Each leg of a spraying drone meets the hub in one of these, 800 a year. The datum is the underside of a 2.28 mm aluminium plate, at the aircraft's centreline. The leg is a carbon tube, 18 mm outside, splayed 20 degrees; its axis meets the plate 102.5 mm out, and its foot stands 266 mm out and 449 mm down. A 12 mm payload rail runs fore and aft through the same part, 77.5 mm out and 22 mm down, and puts up to 34 N on it. In a bad landing one leg takes 152 N straight up. A dealer must be able to replace a broken leg. Grass, mud and copper spray are normal.

The foot's 152 N works at a long lever. About the mount's outer edge, 115 mm out, it makes 152 × 0.151 = 23 N m, which pulls on the inner screws. Four M3 screws stand 71 and 108 mm out, so the inner pair takes about 260 N each. Threads 9 mm deep in aluminium hold that easily.

The part is milled from 6061, since the tilted bore and the threads need solid metal, and then anodised. The block is 22 mm wide. The leg slides 36 mm deep into an 18.1 mm bore that starts 16 mm down the leg's axis, below the threads. An M3 bolt across it holds the leg, so a broken one comes out without cutting glue.

The rail passes through a lug thinned to 11 mm, with a 12.1 mm bore for bonding. A window between lug and leg takes out metal that carries little.

CAD program (build123d, mm):

```python
"""Leg mount."""

import math
from build123d import *

DECK = 520                          # top of the top plate above the floor
TOP_T, LOWER_T = 1.52, 2.28
HUB_H = 54                          # between the plates
FLOOR = DECK - TOP_T - HUB_H
BELLY = FLOOR - LOWER_T
SKID_X = 266
SKID_Z = 13
LEG_D = 18
SPLAY = 20
MOUNT_W, MOUNT_X, MOUNT_BOSS, MOUNT_BORE = 22, 66, 23, (16, 52)
MOUNT_THREAD = 9
MOUNT_WINDOW = [(75, -3), (103, -3), (103, -10.5), (96, -14), (99, -26.5), (88.5, -26.5), (88.5, -10), (75, -10)]
LUG_W, LUG_DROP = 11, 12.5          # the rail's lug is narrower from so far under the plate
LEG_BOLT, LEG_BOLT_HOLE = 34, 3.1   # down the leg from the lower plate
MOUNT_SCREWS = [(x, y) for x in (71, 108) for y in (-6.5, 6.5)]
ROD_D = 12                          # the payload rail
RAIL_X = 77.5
RAIL_Z = 440
CUT = Mode.SUBTRACT
DOWN = (0, 0, -1)


def sin(a):
    return math.sin(math.radians(a))


def cos(a):
    return math.cos(math.radians(a))


def tan(a):
    return math.tan(math.radians(a))


def leg_x(z):
    return SKID_X - (z - SKID_Z) * tan(SPLAY)


def outline(points, plane=Plane.XY, radius=0):
    clockwise = sum(a[0] * b[1] - a[1] * b[0] for a, b in zip(points, [*points[1:], points[0]])) < 0
    with BuildSketch(plane) as sketch:
        Polygon(*(reversed(points) if clockwise else points), align=None)
        if radius:
            fillet(sketch.vertices(), radius)
    return sketch.sketch


def discs(points, d, plane=Plane.XY):
    with BuildSketch(plane) as sketch:
        with Locations(*points):
            Circle(d / 2)
    return sketch.sketch


def lathe(section, plane=Plane.XY, mode=Mode.ADD):
    """Revolves a half section of (radius, height) about the plane's normal."""
    side = Plane(plane.origin, x_dir=plane.x_dir, z_dir=-plane.y_dir)
    revolve(outline(section, side), Axis(plane.origin, plane.z_dir), mode=mode)


def seat(d, mouth, way, depth, lead=0.5):
    """A blind bore with a lead-in."""
    lathe([(0, 0), (d / 2 + lead, 0), (d / 2, lead), (d / 2, depth), (0, depth)], Plane(mouth, z_dir=way), CUT)


def tapped(d, core, mouth, way, depth):
    """A blind thread, with the tap drill running on under it."""
    lathe([(0, 0), (d / 2, 0), (d / 2, depth), (core / 2, depth), (core / 2, depth + 2), (0, depth + 2)], Plane(mouth, z_dir=way), CUT)


def down_leg(along, out=0):
    """A point of the leg mount, by its distance down the leg from the lower plate and out from the leg's axis."""
    return leg_x(BELLY) + along * sin(SPLAY) + out * cos(SPLAY), -along * cos(SPLAY) + out * sin(SPLAY)


def mount_side():
    half, low = MOUNT_BOSS / 2, RAIL_Z - BELLY - 9.5
    crotch = down_leg((-low - half * sin(SPLAY)) / cos(SPLAY), -half)
    with BuildSketch() as side:
        Polygon((MOUNT_X, 0), (MOUNT_X, low), crotch, down_leg(MOUNT_BORE[1], -half), down_leg(MOUNT_BORE[1], half), down_leg(half * tan(SPLAY), half), align=None)
        fillet(side.vertices().sort_by_distance((MOUNT_X, low, 0))[0], 9)
        fillet(side.vertices().sort_by_distance((*crotch, 0))[0], 6)
    return side.sketch


def mount_window():
    return outline(MOUNT_WINDOW, Plane.XZ, 3.4)


def lug_relief(side):
    half, start = MOUNT_BOSS / 2, MOUNT_X - 12
    corner, end = down_leg((LUG_DROP - half * sin(SPLAY)) / cos(SPLAY), -half), down_leg(MOUNT_BORE[1] - 10, -half)
    return outline([(start, -LUG_DROP), corner, end, (start, end[1])], Plane.XZ.offset(-side * MOUNT_W / 2), 6)


LEG_SEAT, RAIL_SEAT = LEG_D + 0.1, ROD_D + 0.1      # a leg slides in and is bolted; a rail is glued

x, z = down_leg(MOUNT_BORE[1])
with BuildPart() as mount:
    extrude(Plane.XZ * mount_side(), amount=MOUNT_W / 2, both=True)
    extrude(mount_window(), amount=MOUNT_W / 2, both=True, mode=CUT)
    seat(LEG_SEAT, (x, 0, z), (-sin(SPLAY), 0, cos(SPLAY)), MOUNT_BORE[1] - MOUNT_BORE[0])
    for side in (1, -1):
        extrude(lug_relief(side), amount=side * (MOUNT_W - LUG_W) / 2, mode=CUT)
        seat(RAIL_SEAT, (RAIL_X, side * LUG_W / 2, RAIL_Z - BELLY), (0, -side, 0), LUG_W / 2)
    for x, y in MOUNT_SCREWS:
        tapped(3, 2.5, (x, y, 0), DOWN, MOUNT_THREAD)
    extrude(discs([down_leg(LEG_BOLT)], LEG_BOLT_HOLE, Plane.XZ), amount=MOUNT_W / 2, both=True, mode=CUT)

result = mount.part
```
